- Floor of a spray drone's centre box, 120 a year. Datum: plate centre, x rearward, mm.
- Arm axes start at x ±44.1 on the centre line, 47° to it. Along each: M5 bolts at 168 and 210 (27 either side) and at 189; 6 mm dowels at 178 (18 either side), each pushing 3.2 kN along the arm; their outer ends lie flush with the plate and are chamfered 0.6. Arm blocks end at 229.
- M5 beam screws: x ±214 at y ±40, ±110; y ±181 at x 0, ±55, ±87, ±139. Beams' outer faces: x ±219, y ±186.
- M4: (±30, 0).
- M3: (62, -104), (14, -140), (-14, -104), (-62, -140), (-194, ±12), (-196, -96), (-196, -48), (-196, 50), (-196, 74).
- Sensor leads: (-196, -72), (-196, 62).
- M3 clinch standoffs, 4.2 mm: (±65, 82), (±65, 162).
- Power leads drop within x 140 to 196, y ±49; nuts at (96, ±13) are reached from below.
- Rain and spray. A 2 mm rubber grommet, stuck under the plate, closes the leads' way out round them; it laps 8 mm onto the plate all round. It covers the nuts too, so its front end is peeled back to reach them and then stuck down again.

The dowels set the thickness. With 3.2 kN on a 6 mm dowel, 2.5 mm of plate keeps 1.9 mm beyond the dowel's chamfer and sees 3200 / (6 × 1.9) = 281 MPa of bearing, which 6061-T6 takes. Anodising keeps the wet off it.

The outline follows the beams' outer faces, with its corners cut square to the arms at 229 mm, where the blocks end. A laser cuts it with all the plain holes, but a laser edge is too rough for dowels, so those seats are milled and reamed to 6.03 mm.

Two round holes per block would fight over the dowels' spacing. One is therefore a slot 7 mm long, lying across the arm: it takes up the scatter and still bears along the arm, where the load is.

One opening, 112 × 110 mm with 12 mm corners, serves both the lug nuts and the power leads.

The part in CadQuery (millimetres):

```python
"""Bottom plate."""

import math
import cadquery as cq


def sin(angle):
    return math.sin(math.radians(angle))


def cos(angle):
    return math.cos(math.radians(angle))


def tan(angle):
    return math.tan(math.radians(angle))


CLEAR = {3: 3.4, 4: 4.5, 5: 5.5, 6: 6.6}  # clearance holes
QUARTERS = [(1, 1), (-1, 1), (-1, -1), (1, -1)]
SIDES = (1, -1)
ROTOR_XY = 654
ARM_ANGLE = 47
ARM_X = ROTOR_XY - ROTOR_XY / tan(ARM_ANGLE)
HEADINGS = [ARM_ANGLE, 180 - ARM_ANGLE, 180 + ARM_ANGLE, -ARM_ANGLE]
FRAME_X, FRAME_Y, FRAME_CORNER = 219, 186, 229
PLATE_T = 2.5
LEAD_OPENING, LEAD_OPENING_X = (112, 110, 12), 144  # under the lugs, and for the leads that go down
BEAM_T = 10
SIDE_BEAM_Y, END_BEAM_X = FRAME_Y - BEAM_T / 2, FRAME_X - BEAM_T / 2
END_SCREWS = (-110, -40, 40, 110)
BLOCK_AT = 194
BLOCK_BOLTS = [(x, y) for x in (-26, 16) for y in (-27, 27)] + [(-5, 0)]  # the last one clocks the tube
BLOCK_PINS = [(-16, -18), (-16, 18)]
BLOCK_PIN_D = 6
BLOCK_PIN_BORE = BLOCK_PIN_D + 0.03
PIN_SLOT_L = 7  # a block's second pin stands in a slot across the arm: it takes up the scatter of their distance, and bears along the arm
MODULE_SCREW = (24, 18)
MODULE_AT = (38, -122)
BOARD_Y = 122
BOARD_SCREW = (65, 40)
BUS_SCREW_X = 30
CAMERA_X = -210
CAMERA_SCREW = (16, 12)
RADAR_AT = (-196, -72)
RADAR_SCREW = 24
LAMP_AT = (-196, 62)
LAMP_SCREW = 12
BAY_SCREWS = (-55, 0, 55)
SHOE_X = 113
SHOE_SCREW = 26


def corners(x, y):
    return [(sx * x, sy * y) for sx, sy in QUARTERS]


def on_arms(station, across=0):
    """A point of each arm, seen from above."""
    spots = []
    for sx, sy in QUARTERS:
        dx, dy = sx * cos(ARM_ANGLE), sy * sin(ARM_ANGLE)
        spots.append((sx * ARM_X + station * dx - across * dy, station * dy + across * dx))
    return spots


def octagon(half_x, half_y, station):
    """A rectangle with its corners cut square to the arms."""
    quarter = [(half_x, (station - (half_x - ARM_X) * cos(ARM_ANGLE)) / sin(ARM_ANGLE)), (ARM_X + (station - half_y * sin(ARM_ANGLE)) / cos(ARM_ANGLE), half_y)]
    return [(sx * x, sy * y) for sx, sy in QUARTERS for x, y in quarter[::sx * sy]]


def frame_holes():
    """The bolts of the arm blocks and the screws of the end beams."""
    return [spot for x, y in BLOCK_BOLTS for spot in on_arms(BLOCK_AT + x, y)] + [(s * END_BEAM_X, y) for s in SIDES for y in END_SCREWS]


PIN_HOLES, PIN_SLOTS = [on_arms(BLOCK_AT + x, y) for x, y in BLOCK_PINS]
SHOE_SCREWS = [s * SHOE_X + t * SHOE_SCREW for s in SIDES for t in SIDES]
MODULE_SCREWS = [(s * MODULE_AT[0] + t * MODULE_SCREW[0], MODULE_AT[1] + t * MODULE_SCREW[1]) for s in SIDES for t in SIDES]
CAMERA_SCREWS = [(CAMERA_X + CAMERA_SCREW[0], s * CAMERA_SCREW[1]) for s in SIDES]
SENSOR_SCREWS = [(x, y + s * step) for (x, y), step in ((RADAR_AT, RADAR_SCREW), (LAMP_AT, LAMP_SCREW)) for s in SIDES]
BOARD_SCREWS = [(x, BOARD_Y + y) for x, y in corners(*BOARD_SCREW)]


def pin_seats():
    """A hole and a slot for the two dowels of each arm block."""
    seats = cq.Workplane("XY").pushPoints(PIN_HOLES).circle(BLOCK_PIN_BORE / 2).extrude(PLATE_T)
    for spot, heading in zip(PIN_SLOTS, HEADINGS):
        seats = seats.union(cq.Workplane("XY").center(*spot).slot2D(PIN_SLOT_L, BLOCK_PIN_BORE, heading + 90).extrude(PLATE_T))
    return seats


length, width, radius = LEAD_OPENING
lead_opening = (
    cq.Workplane("XY")
    .center(LEAD_OPENING_X, 0)
    .rect(length, width)
    .extrude(PLATE_T)
    .edges("|Z")
    .fillet(radius)
)

plate = (
    cq.Workplane("XY")
    .polyline(octagon(FRAME_X, FRAME_Y, FRAME_CORNER))
    .close()
    .extrude(PLATE_T)
    .edges("|Z")
    .fillet(4)
    .cut(lead_opening)
    .cut(pin_seats())
)

result = (
    plate.faces(">Z")
    .workplane(origin=(0, 0, PLATE_T))
    .pushPoints(frame_holes() + [(x, s * SIDE_BEAM_Y) for s in SIDES for x in (*BAY_SCREWS, *SHOE_SCREWS)])
    .hole(CLEAR[5])
    .pushPoints([(s * BUS_SCREW_X, 0) for s in SIDES])
    .hole(CLEAR[4])
    .pushPoints(MODULE_SCREWS + CAMERA_SCREWS + SENSOR_SCREWS)
    .hole(CLEAR[3])
    .pushPoints(BOARD_SCREWS)
    .hole(4.2)  # for clinch standoffs M3
    .pushPoints([RADAR_AT, LAMP_AT])
    .hole(8)  # their leads
)
```
